Two springs must pull one thin release plate tight, and this part joins them. It slides on two vertical M12 rods 124 mm apart, moving 1.8 mm down and 1.5 mm up. Springs 20 mm across push up on it round each rod, and M12 nuts press it down. The plate, 28 mm wide and 0.8 mm thick, stands upright in the plane of the rods, midway between them, and passes this part's level without touching it. It hangs from a plastic block, 62 mm long and 20 mm deep, which lies on top of this part with its front face in that same plane; two M5 screws hold it 24 mm either side of the middle. A stainless cathode, 70 mm wide and 1.5 mm thick, lies on the block's back face and hangs down past this part's level, behind it. Stop screws, M4, come up from below in the rods' plane, 46 mm either side of the middle. The plate pulls with up to 680 N, in sea water, dive after dive. Quantity: 100 a year.

If the pull lay beside the rods, the yoke would tip and bind on them. The plate therefore keeps the rods' plane and the yoke is cranked round it: its 18 mm waist runs behind, under the block, with its front edge 1 mm clear of the plate and its back edge 1 mm clear of the cathode.

It is laser-cut from 8 mm 316. Each spring gives 340 N, so even if the whole load sat at the middle, 340 × 62 would stress the waist to 110 MPa, about half of yield.

The ends widen to 32 mm to cover springs and nuts. The bay's sides slope at 45°, which leaves metal above the stop screws. Rod holes are 13 mm so that the yoke slides freely, and the block's two M5 holes are tapped straight into the waist. Corners have a 10 mm radius.

The part in build123d (millimetres):

```python
"""Release yoke. Rides on the springs; its waist is cranked round the plate."""

from build123d import *

CLEAR = {3: 3.4, 4: 4.5, 5: 5.5, 6: 6.6, 8: 9, 10: 11, 12: 13}  # clearance holes, ISO 273
ROD_D, ROD_Y = 12, 62
YOKE_T = 8
YOKE_END_D = 26
YOKE_WAIST = 18
YOKE_BAY = 76
INSULATOR_W = 20
INSULATOR_SCREW_Y = 24
INSULATOR_X = -INSULATOR_W / 2

back, front, bay = INSULATOR_X - YOKE_WAIST / 2, YOKE_END_D / 2, INSULATOR_X + YOKE_WAIST / 2
half = [(back, ROD_Y + YOKE_END_D / 2), (front, ROD_Y + YOKE_END_D / 2), (front, YOKE_BAY / 2 + front - bay), (bay, YOKE_BAY / 2)]
with BuildPart() as yoke:
    with BuildSketch() as blank:
        Polygon(*[(x, -y) for x, y in half], *half[::-1], align=None)
        fillet(blank.vertices(), 10)
        with GridLocations(1, 2 * ROD_Y, 1, 2):
            Circle(CLEAR[ROD_D] / 2, mode=Mode.SUBTRACT)
        with Locations((INSULATOR_X, INSULATOR_SCREW_Y), (INSULATOR_X, -INSULATOR_SCREW_Y)):
            Circle(5 / 2, mode=Mode.SUBTRACT)  # M5
    extrude(amount=YOKE_T)

result = yoke.part
```
